Design the 2.4 GHz antenna that sits behind a plastic window in a small drone's metal case. It rides on the lid and must connect to the circuit board, without a lead, as the lid comes down.

Datum: a point on the window's inner face; x along the window, y up, z into the case.

- Two pegs on the window, 0.9 mm across and 0.6 mm high, stand at x = -6 and x = 7, y = 0.
- The board's top face lies at y = 3.7. Its feed pad is at x = 5.5 and its ground pad at x = 8.5, both at z = 5.5.
- The window's top rail overhangs its inner face by 0.7 mm, with its underside at y = 5.1. A steel clamp strip, fitted after the antenna, runs along the window at y = 2.7 to 3 and z = 0.5 to 3.1.
- Each contact needs at least 0.5 N, and must stay clean through repeated openings.
- On this plastic a quarter wave is about 27 mm; a matching network on the board trims the rest.
- Stay within x ±11.
- Two go into each drone, 40,000 a year.

Radiator and contacts can be one piece of spring, so this is a stamped and formed strip of 301 spring steel, 0.15 mm thick and gold plated for the contacts.

It is an inverted F. The arm is 2 mm wide and runs from x = -7.5 to 9.1, with two 1 mm holes for the pegs. From the ground pad up over the leg and along to the tip is about 26 mm, close enough for the network to trim.

Two legs, 1.2 mm wide, rise from the arm, turn inward over the clamp strip and slope down at 13° to a rounded knuckle on each pad. At 15° their bends would reach y = 5.08, only 0.02 mm under the window's rail, which is closer than a formed strip can be held. At 13° they reach y = 4.91, which leaves 0.19 mm. The shape is drawn as it sits under load. The uprights are bonded too, so only the bends and the slopes flex. The square of the lever, summed along the strip, comes to 32 mm³ in the bend and 33 mm³ in the slope, so a leg's stiffness is 193,000 x 0.00034/65 = 1.0 N/mm. Bent 6° further when free, it would give 0.53 mm at the knuckle and press with 0.53 N, and strip only 0.01 mm thin would bring that down to 0.43 N. So it must be bent 8° further: 0.7 mm x 1.0 = 0.7 N, and still 0.57 N in the thin strip. Its root then sees 0.7 x 5.4/0.0045 = 840 MPa, which needs hard-rolled strip.

The model, in FreeCAD:

```python
"""Antenna strip. Its arm lies along x, and z = 0 is the face that is bonded to the window."""

import math
import FreeCAD as App
import Part
from FreeCAD import Vector

WIDTH = 67.4
SIDE_X = WIDTH / 2
FIT = 0.1
DECK = 3.1
FOOT_DEPTH = 1.3
ANTENNA_T, ANTENNA_BEND_R, ARM_W, ARM_Z, ARM_TIP = 0.15, 0.6, 2, 4, -7.5
LEG_W, FEED_LEG, GROUND_LEG, ARM_PEGS, ARM_PEG = 1.2, 5.5, 8.5, (-6, 7), (0.9, 0.6)     # places along the arm; a peg's diameter and height
LEG_SLOPE, KNUCKLE_TURN, KNUCKLE_TIP, CONTACT_X = 13, 45, 0.8, 27       # each leg is a spring that lands on a pad of the main board
ANTENNA_X = SIDE_X - FOOT_DEPTH + FIT
BOARD_T = 0.8
STACK = (5.7, 3.7, 3)
DECK_TOP = DECK + BOARD_T
MAIN_Z = DECK_TOP + STACK[2]
MAIN_TOP = MAIN_Z + BOARD_T


def polar(r, degrees):
    return r * math.cos(math.radians(degrees)), r * math.sin(math.radians(degrees))


def leg_runs():
    """The straight runs of an antenna's leg: up the window from the middle of the arm, and down the slope to the knuckle."""
    bend, (cos, sin) = ANTENNA_BEND_R + ANTENNA_T / 2, polar(1, LEG_SLOPE)
    slope = (ANTENNA_X - CONTACT_X - ANTENNA_BEND_R - ANTENNA_T - 2 * bend * sin) / cos
    return MAIN_TOP + ANTENNA_BEND_R + ANTENNA_T - 2 * bend * cos + slope * sin - ARM_Z, slope


rise, slope = leg_runs()
bend = ANTENNA_BEND_R + ANTENNA_T / 2

arm = Part.makeBox(GROUND_LEG + LEG_W / 2 - ARM_TIP, ARM_W, ANTENNA_T, Vector(ARM_TIP, -ARM_W / 2, 0))
corners = [e for e in arm.Edges
           if abs(e.Length - ANTENNA_T) < 1e-6 and not (e.CenterOfMass.x > 0 and e.CenterOfMass.y > 0)]
arm = arm.makeFillet(ANTENNA_T, corners)
for along in ARM_PEGS:
    arm = arm.cut(Part.makeCylinder((ARM_PEG[0] + FIT) / 2, ANTENNA_T + 2, Vector(along, 0, -1)))

root = Vector(0, rise, ANTENNA_T / 2 + bend)        # centres of the two bends
knuckle = root + Vector(0, *polar(slope, 90 + LEG_SLOPE)) + Vector(0, *polar(2 * bend, LEG_SLOPE))


def leg_side(root_r):
    """One side of a leg's profile, from the arm to the tip: its edges and its two ends."""
    knuckle_r = 2 * bend - root_r
    start = Vector(0, ARM_W / 2, root.z - root_r)
    a, b, c = [root + Vector(0, *polar(root_r, angle))
               for angle in (-90, (LEG_SLOPE - 90) / 2, LEG_SLOPE)]
    d, e, f = [knuckle + Vector(0, *polar(knuckle_r, 180 + LEG_SLOPE - turn))
               for turn in (0, KNUCKLE_TURN / 2, KNUCKLE_TURN)]
    tip = f + Vector(0, *polar(KNUCKLE_TIP, 90 + LEG_SLOPE - KNUCKLE_TURN))
    edges = [
        Part.LineSegment(start, a).toShape(),
        Part.Arc(a, b, c).toShape(),
        Part.LineSegment(c, d).toShape(),
        Part.Arc(d, e, f).toShape(),
        Part.LineSegment(f, tip).toShape(),
    ]
    return edges, start, tip


outer, outer_start, outer_tip = leg_side(ANTENNA_BEND_R + ANTENNA_T)
inner, inner_start, inner_tip = leg_side(ANTENNA_BEND_R)
tip_end = Part.LineSegment(outer_tip, inner_tip).toShape()
arm_end = Part.LineSegment(inner_start, outer_start).toShape()
profile = Part.Face(Part.Wire(outer + [tip_end] + inner[::-1] + [arm_end]))
legs = [profile.translated(Vector(along - LEG_W / 2, 0, 0)).extrude(Vector(LEG_W, 0, 0))
        for along in (FEED_LEG, GROUND_LEG)]

result = arm.multiFuse(legs).removeSplitter()
Part.show(result)
```
